A soft foam bumper, 445 mm wide and 34 high at its back, protects each end of an indoor vehicle, and this part joins it to the flat sheet-steel end so that it can be changed from outside. From the middle of the foam's back, the vehicle offers four M5 threads 26 mm below, at 35 and 105 mm to either side, and an 8 mm cable sleeve from the foam passes inward through the middle. The steel end continues to 57 mm below and is flat over the foam's full width; a push of 250 N may come through the foam near the middle, and 200 are needed a year for dry halls.

The foam can't hold a screw, and a driver can't reach through it. So the plate backs the foam over its whole 445 x 34 mm, where it is glued, and a tongue hangs below it for the screws.

The tongue is 230 mm wide and ends 35 mm below the middle. The screw holes, 5.5 mm, lie 26 mm down, which leaves more than 4 mm between a button head and the foam, and 6 mm of metal under each hole. A 9 mm hole in the middle passes the cable sleeve.

A push presses the plate flat on the steel behind it, so the screws only hold it in place. Aluminium 5052-H32, 3 mm thick, is enough. It is laser-cut, chamfered round its rims and powder-coated, with no bend.

The part in build123d (millimetres):

```python
"""Bumper plate. Its y points down."""

from build123d import *

CLEAR = {3: 3.4, 4: 4.5, 5: 5.5, 6: 6.6, 8: 9.0}
PLATE_T = 3
BUMPER_W = 445
BUMPER_H = 34
BUMPER_Z = 108
BUMPER_TONGUE, BUMPER_SCREW_Y, BUMPER_SCREW_Z = (230, 18), (-105, -35, 35, 105), 82  # under the foam
STRIP_HOLE = 9

with BuildPart() as plate:
    with BuildSketch():
        Rectangle(BUMPER_W, BUMPER_H)
        with Locations((0, BUMPER_H / 2)):  # a tongue, where a driver reaches the screws from outside
            RectangleRounded(BUMPER_TONGUE[0], 2 * BUMPER_TONGUE[1], 5)
        Circle(STRIP_HOLE / 2, mode=Mode.SUBTRACT)
        with Locations(*[(y, BUMPER_Z - BUMPER_SCREW_Z) for y in BUMPER_SCREW_Y]):
            Circle(CLEAR[5] / 2, mode=Mode.SUBTRACT)
    extrude(amount=PLATE_T)

result = plate.part
```
